Between a wheel's reducer and the ring that carries the wheel sits a turning flange, four a year, which passes on up to 160 N m and a wheel load of 1.84 kN acting up to 106 mm outboard of the reducer's output face. From that face, the reducer offers a pilot 97 mm across that stands 4 mm out of its fixed 115 mm case, twelve M5 threads on 72 mm and, in its middle, a faster-turning 44 mm shaft end standing 1 mm proud; the ring, 158 mm in bore, seats 18 mm outboard with six M5 screws on 172 mm. A fixed 158 mm housing ends 10 mm outboard, a seal runs on a hardened sleeve of 129 mm bore from 2 mm inboard to 12 mm outboard, a cable tube with an 11 mm end sits in the centre, and a cable socket needs two M3 threads 28 mm apart, centred 51 mm off the axis in line with one of the ring's screws, where the wheel's plug meets it.

The ring seats 18 mm outboard, yet the reducer's screws need a short grip. A dished flange serves both: an 8 mm web on the reducer, a short cylinder, and a 6 mm rim outside. It is turned from 7075-T6, so that pilots, seal seat and spigot run true to each other, then drilled.

- **Torque:** twelve M5 at 4 kN and 0.15 friction hold 12 × 4,000 × 0.15 × 0.036 = 259 N m, against 160.
- **Reducer side:** a recess 97.04 mm wide and 3.5 mm deep centres the flange and leaves it 0.5 mm clear of the fixed case. A relief 2 mm deep keeps it 1 mm off the faster shaft.
- **Seal seat:** 129.1 mm, for a press fit in the sleeve.
- **Rim:** its back runs 2 mm clear of the fixed housing.
- **Wheel side:** a spigot of 157.84 mm, 3.5 mm high, carries the ring while its screws go in.

The socket's threads lie outside the pilot, where the web is 11.5 mm thick, so they stay blind and let no grease through.

The model, in build123d:

```python
"""Output flange."""

import math
from build123d import *

TRACK = 708
PITCH = {3: 0.5, 4: 0.7, 5: 0.8, 6: 1.0, 8: 1.25}
CLEAR = {3: 3.4, 4: 4.5, 5: 5.5, 6: 6.6, 8: 9}
RUN_OUT = 3  # pitches that a tap drill goes beyond the thread
LEAD_IN = 0.5
CLAMP_Z = (46, 52)
SPOKE_BORE_R = 79
DRIVE_RING_T = 8
WHEEL_FACE = -CLAMP_Z[1] - DRIVE_RING_T
WHEEL_SCREW_R, WHEEL_SCREWS = 86, 6
HUB_AMP_AT = (56, 120)
HUB_AMP_SCREWS = 42
HUB_PLUG_R = 51
HUB_SOCKET_SCREWS = 28
HUB_SOCKET_THREAD = 6.5
FLANGE_R, FLANGE_T, FLANGE_HOLE = 94, 6, 4
FLANGE_FACE = TRACK / 2 + WHEEL_FACE
FLANGE_WEB, FLANGE_DISH_R, FLANGE_SPIGOT, FLANGE_PILOT = 8, 60, 3.5, 3.5
WEAR_BORE = 129
WEAR_TIGHT = 0.1
REDUCER_SEAT = 251
REDUCER_N = 12
REDUCER_OUTZ = 25
REDUCER_SHAFT = 44
REDUCER_OUTD = 97
REDUCER_OPCD = 72
OUTPUT_FACE = REDUCER_SEAT + REDUCER_OUTZ
TUBE_SEAT = 11
TUBE_SEAT_L = 6
DOWN = (Align.CENTER, Align.CENTER, Align.MAX)


def polar(r, angle):
    return r * math.cos(math.radians(angle)), r * math.sin(math.radians(angle))


def circle_of(r, count, start=0):
    return [polar(r, start + k * 360 / count) for k in range(count)]


def at(points, z):
    return [(x, y, z) for x, y in points]


def outline(*corners):
    """Half section of a turned piece: (radius, height) or (radius, height, chamfer)."""
    points = []
    for k, (r, z, *edge) in enumerate(corners):
        for other in (corners[k - 1], corners[(k + 1) % len(corners)]) if edge else ():
            share = edge[0] / math.dist((r, z), other[:2])
            points.append((r + (other[0] - r) * share, z + (other[1] - z) * share))
        if not edge:
            points.append((r, z))
    return points


def section(points):
    with BuildSketch(Plane.XZ) as sketch:
        with BuildLine():
            Polyline(*points, close=True)
        make_face()
    return sketch.sketch


def bore(d, depth):
    Cylinder(d / 2, depth, align=DOWN, mode=Mode.SUBTRACT)


def tap_hole(d, depth):
    bore(d, depth)
    bore(d - PITCH[d], depth + RUN_OUT * PITCH[d])


WHEEL_HOLES, JACK_HOLES = circle_of(WHEEL_SCREW_R, WHEEL_SCREWS), circle_of(WHEEL_SCREW_R, WHEEL_SCREWS, 180 / WHEEL_SCREWS)
HUB_AMP_HOLES, HUB_SOCKET_HOLES = ([tuple(Vector(r, side * span / 2).rotate(Axis.Z, HUB_AMP_AT[1]))[:2] for side in (-1, 1)]
                                   for r, span in ((HUB_AMP_AT[0], HUB_AMP_SCREWS), (HUB_PLUG_R, HUB_SOCKET_SCREWS)))
OUTPUT_HOLES = circle_of(REDUCER_OPCD / 2, REDUCER_N)
SPIGOT_R = SPOKE_BORE_R - 0.08
DISH, WEAR_SEAT_R = FLANGE_FACE - OUTPUT_FACE, (WEAR_BORE + WEAR_TIGHT) / 2
OUTPUT_FLANGE = outline((TUBE_SEAT / 2, FLANGE_WEB - TUBE_SEAT_L, 0.3), (REDUCER_SHAFT / 2 + 1, FLANGE_WEB - TUBE_SEAT_L), (REDUCER_SHAFT / 2 + 1, 0), (REDUCER_OUTD / 2 + 0.02, 0),
                        (REDUCER_OUTD / 2 + 0.02, -FLANGE_PILOT, 0.3), (WEAR_SEAT_R, -FLANGE_PILOT, 1), (WEAR_SEAT_R, DISH - FLANGE_T), (FLANGE_R, DISH - FLANGE_T, LEAD_IN),
                        (FLANGE_R, DISH, LEAD_IN), (SPIGOT_R, DISH), (SPIGOT_R, DISH + FLANGE_SPIGOT, LEAD_IN), (SPOKE_BORE_R - FLANGE_SPIGOT, DISH + FLANGE_SPIGOT),
                        (SPOKE_BORE_R - FLANGE_SPIGOT, DISH), (FLANGE_DISH_R, DISH, 1), (FLANGE_DISH_R, FLANGE_WEB), (TUBE_SEAT / 2, FLANGE_WEB))

with BuildPart() as flange:
    revolve(section(OUTPUT_FLANGE), Axis.Z)
    with Locations(*at(OUTPUT_HOLES, FLANGE_WEB)):
        bore(CLEAR[5], FLANGE_WEB)
    with Locations(*at(HUB_SOCKET_HOLES, FLANGE_WEB)):
        tap_hole(3, HUB_SOCKET_THREAD)
    for points, d in ((WHEEL_HOLES, CLEAR[5]), (JACK_HOLES, FLANGE_HOLE)):
        with Locations(*at(points, DISH)):
            bore(d, FLANGE_T)

result = flange.part
```
